The front end of a chair's armrest stands on this short post, which rises from a rail beside the seat. There are two in each chair, so 40,000 a year are needed.

Datum: the post's axis where it leaves the rail's top; z runs up the post.

- Rail: a round socket, 19 mm across and 23 mm deep. The rail's top is 5° off square to the post.
- Armrest: a round socket on the same axis, 19 mm across, from z 129 to z 142. The armrest's underside is 6.5° off square to the post.
- A 4 mm wood screw crosses the axis from the side at z −13.6.
- A sitter who gets up pushes down on the armrest with 500 N, up to 27 mm to one side of the axis.
- The chair is used indoors, and the post is in plain view.

Neither neighbour is square to the post, so a turned shoulder would touch on one side and gape on the other. The ends therefore run plain into their sockets.

They are 18.9 mm across, which leaves 0.1 mm for glue, and have 1 mm chamfers to start them. Between the sockets the post swells gently to 22 mm. It is 164.9 mm long, just short of the distance between the socket floors.

The push at the armrest's edge settles the strength: 500 N x 27 mm on an 18.9 mm round, with 663 mm³, gives 20 MPa, plus 2 MPa of direct compression. Beech breaks in bending at about 105 MPa. The post is turned from beech dowel, then stained and varnished between its ends, which stay bare for the glue. A 2.8 mm pilot goes through the foot in a jig, so that the side screw pins the glued joint without splitting it.

The part in CadQuery (millimetres):

```python
"""Front post."""

from math import cos, radians, tan
import cadquery as cq

SEAT_Z = 768  # top of the seat rails
GLUE = 0.1  # play of glued tenons
RAIL_X = 250
RAIL_SLOPE = 45
FLANK_DOWN = 9
ARM_X = 237
BASE_W, BASE_H = 34, 28
RAKE = 5  # the post leans back this far from square to the rail's top
FRONT_POST_END, FRONT_POST_BELLY = 19, 22
ARM_RISE = 129
SOCKET_DEEP, ARM_SOCKET_DEEP = 23, 13  # for the front post
KNUCKLE_D = 9
SHORT_LEAF = 29
LEAF_MARGIN = 6
SCREW_PILOT = 2.8
CLOTH_T = 0.8
CLOTH_GAP = 0.1


def cosd(a):
    return cos(radians(a))


def tand(a):
    return tan(radians(a))


BASE_Z = SEAT_Z + 2 * CLOTH_T + CLOTH_GAP
POST_Z = BASE_Z + BASE_H
HINGE_X = ARM_X + BASE_W / 2 + KNUCKLE_D / 2
HINGE_Z = SEAT_Z - FLANK_DOWN + (HINGE_X - RAIL_X) * tand(RAIL_SLOPE) - KNUCKLE_D / 2 / cosd(RAIL_SLOPE)
PINNED = (POST_Z - HINGE_Z - SHORT_LEAF + LEAF_MARGIN) / cosd(RAKE)  # down each post to the hinge screw that pins it


def front_post_profile():
    """Half the turned outline, radius along x, from the bottom up."""
    r, top = (FRONT_POST_END - GLUE) / 2, ARM_RISE + ARM_SOCKET_DEEP - GLUE
    return (
        cq.Workplane("XZ")
        .moveTo(0, -SOCKET_DEEP)
        .lineTo(r - 1, -SOCKET_DEEP)
        .lineTo(r, 1 - SOCKET_DEEP)
        .lineTo(r, 1)
        .threePointArc((FRONT_POST_BELLY / 2, ARM_RISE / 2), (r, ARM_RISE - 2))
        .lineTo(r, top - 1)
        .lineTo(r - 1, top)
        .lineTo(0, top)
        .close()
    )


pin_hole = (
    cq.Workplane("YZ", origin=(0, 0, -PINNED))
    .circle(SCREW_PILOT / 2)
    .extrude(FRONT_POST_END, both=True)
)
post = front_post_profile().revolve(360, (0, 0, 0), (0, 1, 0)).cut(pin_hole)

result = post
```
